The rear opening of a small rover's body, 80 mm wide and 35 mm high, needs a cover that comes off from behind when the battery is changed and lets warm air out. Measured from the centre line, the 5 mm floor has a notch 28.3 mm wide and the 5 mm deck one 16.3 mm wide, both 5 mm deep from the rear edge (the floor's is 7 mm deep over its middle 18 mm, where the battery's strap passes), and M3 x 12 screws come up through the floor at ±22 mm, 2.5 mm ahead of that edge. Below the floor there are 46 mm to the ground and 52 mm between the two gearmotors; the rover is used indoors, the cover carries no load but a finger's pull, and one a year is wanted.

Notches 5 mm deep call for a 5 mm plate, which then ends flush with floor and deck. I laser-cut it from acrylic, 79.4 x 34.7 mm, so that it slides in with 0.3 mm on each side.

A tab at the top and one at the bottom run into the notches until they meet their ends. The cover is then in its right place, and the nuts in its two T-slots stand over the floor's screws. Notches and nut pockets are open behind, so a finger holds cover and nuts in until the screws have caught.

Once the screws are out, a flush plate gives nothing to pull on. So the lower tab is 28 mm wide and goes on 14 mm below the floor as a grip, with its corners rounded by 5 mm. It stays 32 mm above the ground and well between the motors.

Warm air gathers at the top, so two level slots of 19 x 5 mm lie 27.5 mm up, one on each side of the middle.

The part in CadQuery (millimetres):

```python
"""Hatch. Goes in from behind until its tabs meet the ends of the notches in deck and floor; its nuts then stand over the floor's screws."""

import cadquery as cq

T = 5
WIDTH = 90
HEIGHT = 45
WALL_H = HEIGHT - 2 * T
PLAY = 0.3  # of a tab, nut or screw in its slot
TAB_LEAD_IN = 0.6
NUT_POCKET = (5.5 + PLAY, 2.4 + PLAY)  # T-slot for an ISO 4032 M3 nut
NUT_SUNK = 3  # from the plate's edge to the nut
T_SLOT_DEPTH = 8
BULKHEAD_TAB = 16  # width of the upper tab
VENT = (19, 5)  # length and height of a slot for warm air
HATCH = (WIDTH - 2 * T - 2 * PLAY, WALL_H - PLAY)
HATCH_SCREW_Y = 22
HATCH_GRIP = (28, 14)  # its lower tab, which stands out under the floor for a finger
HATCH_VENT = (16, 27.5)  # across and up
SIDES = (-1, 1)


def plate(width, height, y=0):
    """A plate of thickness T, centred across, running up from y."""
    return cq.Workplane("XY").box(width, height, T, centered=(True, False, False)).translate((0, y, 0))


def t_slot():
    """A screw's channel with a nut's pocket, running up from an edge at y = 0."""
    return plate(3 + PLAY, T_SLOT_DEPTH).union(plate(*NUT_POCKET, y=NUT_SUNK))


slot = t_slot()
hatch = (
    plate(*HATCH)
    .union(plate(BULKHEAD_TAB, WALL_H + T))
    .union(plate(HATCH_GRIP[0], T + HATCH_GRIP[1], y=-(T + HATCH_GRIP[1])))
    .edges("|Z").edges(">Y").chamfer(TAB_LEAD_IN)
    .edges("|Z").edges("<Y").fillet(5)
)
for side in SIDES:
    hatch = hatch.cut(slot.translate((side * HATCH_SCREW_Y, 0, 0)))

vents = (
    cq.Workplane("XY")
    .pushPoints([(side * HATCH_VENT[0], HATCH_VENT[1]) for side in SIDES])
    .slot2D(*VENT)
    .extrude(T)
)

result = hatch.cut(vents)
```
